- Carries a welding-wire spool on the side of a robot's turning shoulder. Datum: midpoint between two M10 threads, 36 apart and level, in a vertical pad 66 wide × 32 high.
- The spool's spindle stands on a plane 57 out from the pad face, 174 above the datum. It has a foot 40 across and an M12 thread in its end.
- Spool, hub and cover: 14 kg, centre of mass 65 beyond that plane. The cover is 318 across.
- A motor stands close by: its side is 45 to one side of the datum, from 116 to 246 up, and it reaches 29 out from the pad face.
- The shoulder starts and stops at up to 172°/s. Spatter and dust.
- 200 a year.

The spool has to clear a motor that stands 29 mm proud of the pad, hence the 57 mm step. One strip of S235, laser cut and bent twice, makes it: a lower leg on the pad, a slope at about 39°, and an upper leg for the spindle. A welded bracket would need three pieces and a jig.

It is 70 mm wide, which covers the pad and passes the motor's side with 10 mm to spare. Thickness follows from the load: 14 kg × 9.81 × 0.118 m = 16 N m on a section of 70 × 8 mm, less two 11 mm holes, is 32 MPa, low enough for the jolts of a turning robot.

The holes are plain: two of 11 mm below and one of 13.5 mm above. The lower pair lies 15 mm under the rim of the spool's cover, so a key reaches the screws with the spool in place. Bends have a 10 mm inside radius. The piece is powder coated.

CAD program (FreeCAD, mm):

```python
"""Spool bracket.

The origin lies on the shoulder's turning axis, level with the robot's foot: x forward, z up. The brief's datum is at (40, 146, 214), and the pad faces +y.
"""

import math
import FreeCAD as App
import Part
from FreeCAD import Vector

CLEARANCE = {10: 11, 12: 13.5}

SPOOL_PAD_Y, SPOOL_X, BRACKET_THICK = 146, 40, 8
SPOOL = Vector(SPOOL_X, 203, 388)
WIDTH = 70
RADIUS = 10  # inside the bends


def edges_at(shape, points):
    """The edges whose middles lie at these points."""
    return [e for e in shape.Edges if any(e.CenterOfMass.distanceToPoint(p) < 0.01 for p in points)]


# The sheet's middle bends at z 270 and z 330; its two sides meet their corners a little above or below.
run = SPOOL.y - SPOOL_PAD_Y - BRACKET_THICK
shift = BRACKET_THICK / 2 * math.tan(math.atan2(run, 330 - 270) / 2)
inside = [
    Vector(SPOOL_X, SPOOL_PAD_Y + BRACKET_THICK, 270 - shift),
    Vector(SPOOL_X, SPOOL.y - BRACKET_THICK, 330 + shift),
]
outside = [
    Vector(SPOOL_X, SPOOL_PAD_Y, 270 + shift),
    Vector(SPOOL_X, SPOOL.y, 330 - shift),
]

points = [
    Vector(SPOOL_X, SPOOL_PAD_Y, 196),
    Vector(SPOOL_X, SPOOL_PAD_Y + BRACKET_THICK, 196),
    inside[0],
    outside[1],
    Vector(SPOOL_X, SPOOL.y, 438),
    Vector(SPOOL_X, SPOOL.y - BRACKET_THICK, 438),
    inside[1],
    outside[0],
]
profile = Part.Face(Part.makePolygon(points + points[:1]))
profile.translate(Vector(-WIDTH / 2, 0, 0))
bracket = profile.extrude(Vector(WIDTH, 0, 0))
bracket = bracket.makeFillet(RADIUS, edges_at(bracket, inside))
bracket = bracket.makeFillet(RADIUS + BRACKET_THICK, edges_at(bracket, outside))

holes = [
    Part.makeCylinder(CLEARANCE[10] / 2, BRACKET_THICK, Vector(SPOOL_X + x, SPOOL_PAD_Y, 214), Vector(0, 1, 0))
    for x in (-18, 18)
]
holes.append(Part.makeCylinder(CLEARANCE[12] / 2, BRACKET_THICK, SPOOL, Vector(0, -1, 0)))
bracket = bracket.cut(holes)

result = bracket
Part.show(result)
```
